Each lifting chain of a palletizing arm ends in an M12 bolt that hangs down through a block on the carriage. The part wanted here passes the bolt's pull from two nuts at its lower end up into the block, and tells a sensor whether the chain is taut. The block has a seat 18.5 mm wide and 32 deep, open downwards. The sensor looks in from the side 25 mm above the block's lower face and must lose sight of the part after it has dropped 9 mm. A spring, 24 outside and 20 inside, stands 60 mm long between that face and the part, and pushes it down. A socket spanner must reach the nuts below the carriage's edge, 125 mm under the block. One chain may briefly carry 6.8 kN. Quantity: 240 a year.

Spacer, spring seat and sensor target lie on one axis, so they become one stepped sleeve, turned from mild steel tube and zinc plated.

The bore is 13 mm, free on the M12 bolt. The upper 92 mm is a neck of 18 mm: 32 fill the seat and 60 carry the spring. The neck's end stands 7 mm above the sensor's axis when the chain is taut; after a 9 mm drop it lies 2 mm below, and the sensor opens. Below the neck the sleeve is 25 mm across, and the shoulder carries the whole width of the 24 mm spring.

This thicker part is 67 mm long. The nuts therefore bear 127 mm under the block, 2 mm clear of the carriage's edge, where a socket gets on.

A 0.5 mm chamfer leads the neck into the seat and makes its end the weakest section: π/4 × (17² − 13²) = 94 mm², so 6.8 kN gives 72 MPa.

The part in build123d (millimetres):

```python
"""Anchor sleeve. The carriage rests on the end of its neck, the spring on its shoulder.
z = 0 is its lower end, on the nuts, and +z is up; with the chain taut, the block's lower face is at z = 127."""

from build123d import *

LEAD_IN = 0.5  # chamfer on seats and spigots
SPREADER_D = 25
SPREADER_BORE = 13
SPREADER_L = 127
NECK_D = 18
NECK_SEAT = (18.5, 32)
SPRING_L = 60


def half_section(points):
    return Face(Wire.make_polygon([(r, 0, z) for r, z in points]))


NECK_Z, NECK_TOP = SPREADER_L - SPRING_L, SPREADER_L + NECK_SEAT[1]
NECK_PROFILE = [(NECK_D / 2 - LEAD_IN, NECK_TOP), (NECK_D / 2, NECK_TOP - LEAD_IN), (NECK_D / 2, NECK_Z), (SPREADER_D / 2, NECK_Z)]

with BuildPart() as sleeve:
    revolve(half_section([(SPREADER_BORE / 2, 0), (SPREADER_BORE / 2, NECK_TOP), *NECK_PROFILE, (SPREADER_D / 2, 0)]), Axis.Z)

result = sleeve.part
```
